The flight controller of a school quadcopter needs an upper case half. Datum: the middle of the case's underside, nose toward −y.

The lower half is a 34 x 98 mm tray whose edge is at z = 1.5, with a locating lip of 30.5 x 94.5 mm inside. On it lies a 30 x 94 mm board, top face at z = 5.1. Four 2.2 mm tapping screws come up through tray and board at (±11, ±42), reaching z = 10.1. They must clamp the board.

Sockets 4.25 mm high face +x: six 7 mm wide at y = ±12, ±22 and ±32, and one 10.75 mm wide at y = 0. Another of 10.75 mm faces the tail at x = 0. The board reaches out under them through the wall.

In front, a USB plug of 10.6 x 8.5 mm enters at x = 2.5, z = 6.3. Its rubber cover hangs on a 1.5 mm tether beside it, at x = −6.5, z = 8.5. A buzzer at (−1.5, 28) must be heard, and the board's barometer needs a vent. 1,000 a year.

Many openings in a thin box call for a moulding, and ABS serves for a case that is screwed together.

The lid is 34 x 98 mm with 1.5 mm walls, and fits over the tray's lip with 0.25 mm a side. Its rim is at z = 1.8, 0.3 mm above the tray. The screws therefore pull its four bosses onto the board, and not the walls onto each other. The bosses have 1.8 mm holes for the 2.2 mm screws.

All socket notches, the long gap for the board's edge and the USB window start at the rim, so the mould opens without slides for them. Each notch is 1.4 mm wider than its socket at the rim and narrows upward. The USB window is 13 x 9 mm.

In the side walls only the tether's 1.7 mm hole is closed all round, and it needs a slide. A 1.5 mm hole in the roof lets the buzzer's sound out and vents the barometer.

CAD program (build123d, mm):

```python
"""Controller lid."""

import math
from build123d import *

DRAFT = 0.75
PLATE_T = 1.6
FC_W = 34
FC_L = 98
FC_H = 12.5
FC_WALL = 1.5
FC_SEAM = 0.3
FC_BOARD_W, FC_BOARD_L, FC_BOARD_Z = 30, 94, 3.5
FC_SCREW = (11, 42)
FC_BUZZER = (-1.5, 28)
FC_TONGUE = 2.5  # the board reaches through the wall, so that the plugs' latches stand outside the case
USB_X, FC_WINDOW_W, FC_WINDOW_H, FC_WINDOW_LEAN = 2.5, 13, 9, 3  # passes the largest USB micro-B overmould, 10.6 x 8.5
TETHER_AT = (-6.5, 2.2)
TETHER_HOLE = 1.7
FC_PORTS = {"front left": (-32, 3), "gimbal": (-22, 3), "front right": (-12, 3), "satellite": (0, 6),
            "receiver": (12, 3), "rear right": (22, 3), "rear left": (32, 3)}  # y and pins of the JST GH sockets in its left side
GH_PITCH, GH_ENDS, GH_H = 1.25, 3.25, 4.25  # JST GH


def tan(degrees):
    return math.tan(math.radians(degrees))


def pair(x, y):
    return [(x, y), (x, -y)]


def corners(x, y):
    return pair(x, y) + pair(-x, y)


def drafted(sketch, plane, depth, angle=DRAFT):
    """The sketch on that plane, drawn along the plane's normal (against it if depth is negative), narrowing on its way."""
    way = plane.z_dir * math.copysign(1, depth)
    prisms = [Solid.extrude(plane * face, way * abs(depth)) for face in sketch.faces()]
    return [prism.draft([f for f in prism.faces() if abs(f.normal_at().dot(way)) < 0.5], Plane(plane.origin, z_dir=way), angle) for prism in prisms]


def level(z):
    return Plane.XY.offset(z)


def pin(x, y, z0, z1, d, angle=0):
    """A round boss or core pin: d at z0, narrowing toward z1."""
    plane = Plane((x, y, z0), z_dir=(0, 0, z1 - z0))
    if not angle:
        return Solid.make_cylinder(d / 2, abs(z1 - z0), plane)
    return Solid.make_cone(d / 2, d / 2 - abs(z1 - z0) * tan(angle), abs(z1 - z0), plane)


def slab(width, length, radius, z0, z1, angle=1, at=(0, 0)):
    """A rounded rectangle at z0, narrowing toward z1."""
    with BuildSketch(mode=Mode.PRIVATE) as plan:
        with Locations(at):
            RectangleRounded(width, length, radius)
    return drafted(plan.sketch, level(z0), z1 - z0, angle)[0]


FC_SCREWS = corners(*FC_SCREW)
FC_BOARD_TOP = FC_BOARD_Z + PLATE_T
FC_RIM_Z = FC_WALL + FC_SEAM


def gh_width(pins):
    return GH_ENDS + GH_PITCH * pins


FC_WINDOW_Z, FC_WINDOW_FLARE = FC_RIM_Z + FC_WINDOW_H / 2, FC_WINDOW_H * tan(FC_WINDOW_LEAN)
FC_SIDE_ROW = 2 * max(y + gh_width(pins) / 2 for y, pins in FC_PORTS.values())
FC_TONGUES = (((FC_BOARD_W / 2, 0), 2 * FC_TONGUE, FC_SIDE_ROW + 2), ((0, FC_BOARD_L / 2), gh_width(6) + 2, 2 * FC_TONGUE))  # centre, width, length


def controller_skin():
    with BuildPart(mode=Mode.PRIVATE) as skin:
        add(slab(FC_W, FC_L, 2.5, FC_RIM_Z, FC_H))
        fillet(skin.faces().sort_by(Axis.Z)[-1].edges(), 1.2)
    return skin.part


def controller_room():
    """The lid's inside with the notches for the sockets and the board's tongues, less its screw bosses."""
    ceiling, port_top, through = FC_H - FC_WALL, FC_BOARD_TOP + GH_H + 0.4, 2 * FC_WALL + 2
    with BuildPart(mode=Mode.PRIVATE) as room:
        add(slab(FC_W - 2 * FC_WALL, FC_L - 2 * FC_WALL, 1.2, FC_RIM_Z, ceiling))
        for y, pins in FC_PORTS.values():
            add(slab(through, gh_width(pins) + 1.4, 0.6, FC_RIM_Z, port_top, 3, (FC_W / 2, y)))
        add(slab(gh_width(6) + 1.4, through, 0.6, FC_RIM_Z, port_top, 3, (0, FC_L / 2)))  # for the power module's lead
        for at, width, length in FC_TONGUES:
            add(slab(width + 1.2, length + 1.2, 0.6, FC_RIM_Z, FC_BOARD_TOP + 0.3, 3, at))
        add(slab(FC_WINDOW_W + FC_WINDOW_FLARE, through, 0.6, FC_RIM_Z, FC_RIM_Z + FC_WINDOW_H, FC_WINDOW_LEAN, (USB_X, -FC_L / 2)))  # for the USB plug
        add(pin(*FC_BUZZER, ceiling, FC_H, 1.5, 1))  # sound hole over the buzzer, and the barometer's vent
        for x, y in FC_SCREWS:
            add(pin(x, y, ceiling, FC_BOARD_TOP, 4.8, 1), mode=Mode.SUBTRACT)
            add(pin(x, y, FC_BOARD_TOP, ceiling - 0.1, 1.8, 0.6))
    return room.part


def tether_hole():
    """Beside the USB window; a slide forms it from the front."""
    return Solid.make_cylinder(TETHER_HOLE / 2, FC_WALL + 1.3, Plane((TETHER_AT[0], -FC_L / 2 - 1, FC_WINDOW_Z + TETHER_AT[1]), z_dir=(0, 1, 0)))


with BuildPart() as lid:
    add(controller_skin())
    add([controller_room(), tether_hole()], mode=Mode.SUBTRACT)

result = lid.part
```
